Two springs, one inside the other, stand on a common seat in the lower end of a pipette. Heights in mm from the floor that the seat rests on.
- The floor lies in a 9.5 bore and has a hole 5 across.
- Through this hole a tube, 3.8 outside and 2.4 inside, pushes up against the seat with 4 N. It must not drop into the seat.
- Inner spring: 6.4 outside, 5.4 inside, 46.6 long at rest and 25.6 pressed. It must not buckle. Outer spring: 9 outside, 7.6 inside. Both stand at height 1.5 and push down with 9 N together at rest, 12 N pressed.
- A 2 mm rod slides through the centre and needs guiding.
- The piston head above has a stem of its own inside the inner spring, 9 long and 4.9 across at the tip. The tip comes down to height 18.1.
- Steam at 121 °C; 40,000 a year.

The inner spring is nearly eight times as long as its mean diameter, so it would bow sideways under load if it stood free. The seat therefore grows a stem inside it.

The stem rises to 16.5 mm, which leaves 1.6 mm under the piston head at full press. It is 4.9 mm across at the top and about 5.2 mm at the root, so the spring has 0.1 to 0.25 mm a side.

The flange is 9.2 mm across and 1.5 mm thick: wide enough for the outer spring, and loose in the 9.5 mm bore. It bridges the 5 mm hole, and the tube bears on its underside.

The bore is 2.2 mm at the top and opens slightly downward, so the rod is guided at one end and the core draws out. PVDF slides well on steel and bears the steam. A plain two-part mould makes the piece.

CAD program (build123d, mm):

```python
"""Spring support. Its stem and the piston head's nearly meet at full press, and keep the inner spring from buckling."""

import math
from build123d import *

DRAFT = 0.55
LEAN = math.tan(math.radians(DRAFT))
SUPPORT_FLANGE = 1.5
SUPPORT_LENGTH = 16.5
ROD_D = 2
STEM_D = 4.9
GAP = 0.2
UP = (Align.CENTER, Align.CENTER, Align.MIN)


def bore(d, z0, z1, x=0, lean=LEAN):
    """A core or stem with draft: d across at z0, wider toward z1."""
    return Solid.make_cone(d / 2, d / 2 + lean * abs(z1 - z0), abs(z1 - z0), Plane((x, 0, z0), z_dir=(0, 0, z1 - z0)))


with BuildPart() as support:
    Cylinder(4.6, SUPPORT_FLANGE, align=UP)
    add(bore(STEM_D, SUPPORT_LENGTH, SUPPORT_FLANGE))
    add(bore(ROD_D + GAP, SUPPORT_LENGTH, 0), mode=Mode.SUBTRACT)

result = support.part
```
